The outer end of each drone arm carries a position lamp. Your part closes the arm tube and holds the lamp's circuit board and dome.

Zero is the tube's end face, with plus pointing outward. The tube is 40 mm outside and 37 mm inside, with two opposite 3.2 mm holes at −6 mm for M3 × 6 screws. The board is a disc 39.6 mm across and 1.6 mm thick, glued on. The clear dome starts at zero, slips over your part with a bore of 40.1 mm at its tightest and is glued to it; a ledge inside it at +6.7 mm keeps the board in place.

A 2.4 mm lead comes through the tube to the board. Spray is constant, loads are negligible, and six go on each of 200 drones a year.

The part is a stepped ring. A 36.85 mm spigot slides 12 mm into the tube, far enough to surround the screws. Outside, a 40 mm flange stops on the tube's end and fills the dome's bore.

The flange is 5 mm long: with the 1.6 mm board on its face, 0.1 mm is left to the dome's ledge, so the board cannot come loose even if its glue fails.

The 26 mm bore passes the lead and leaves a 5.4 mm wall for the two M3 threads. A 6 mm screw reaches 4.5 mm past the tube's wall, so its tip stays short of the lead.

All diameters are concentric, so it is turned from 6061-T6 bar, then cross-drilled, tapped and anodised.

The part in build123d (millimetres):

```python
"""Lamp holder, along x with plus outward; the tube's end face, the brief's zero, lies at x = 55."""

import math
from functools import cache
from build123d import *

LEAD_IN = 0.5
LEFT = (0, 1, 0)


def steps(*lands, edge=LEAD_IN, inside=False):
    """A turned outline [(along, diameter)] from lands (from, to, diameter), with its outer corners chamfered."""
    way, points = -1 if inside else 1, []
    for k, (start, end, d) in enumerate(lands):
        for at, inward, other in ((start, 1, k - 1), (end, -1, k + 1)):
            drop = way * (d - lands[other][2]) / 2 if 0 <= other < len(lands) else edge
            c = min(edge, drop)
            points += [(at, d - way * 2 * c), (at + inward * c, d)][::inward] if c > 0 else [(at, d)]
    return [p for k, p in enumerate(points) if k == 0 or math.dist(p, points[k - 1]) > 1e-6]


TUBE_D = 40
TUBE_BORE = 37
TUBE_END = 55
HOLDER_X, HOLDER_BORE, LAMP_SCREW_X = (43, 60), 26, 49
HOLDER_OUT = steps((HOLDER_X[0], TUBE_END, TUBE_BORE - 0.15), (TUBE_END, HOLDER_X[1], TUBE_D))
HOLDER_IN = steps((*HOLDER_X, HOLDER_BORE), inside=True)


def rod(d, start, along, length):
    return Solid.make_cylinder(d / 2, length, Plane(origin=start, z_dir=along))


def holes(d, mouths, along, depth):
    add([rod(d, mouth, along, depth) for mouth in mouths], mode=Mode.SUBTRACT)


def lathe(outside, inside=None, axis=Axis.Z, grooves=()):
    """Revolves a turned outline, less its grooves (from, to, diameter)."""
    inside = inside or [(outside[0][0], 0), (outside[-1][0], 0)]
    flip = (lambda s, d: (s, d / 2)) if axis == Axis.X else (lambda s, d: (d / 2, s))
    with BuildSketch(Plane.XZ) as section:
        Polygon(*[flip(*p) for p in outside + inside[::-1]], align=None)
        for start, end, d in grooves:
            Polygon(flip(start, d), flip(end, d), flip(end, d + 20), flip(start, d + 20), align=None, mode=Mode.SUBTRACT)
    revolve(section.sketch, axis)


@cache
def make_lamp_holder():
    with BuildPart() as holder:
        lathe(HOLDER_OUT, HOLDER_IN, Axis.X)
        holes(3, [(LAMP_SCREW_X, -TUBE_D, 0)], LEFT, 2 * TUBE_D)
    return holder.part


result = make_lamp_holder()
```
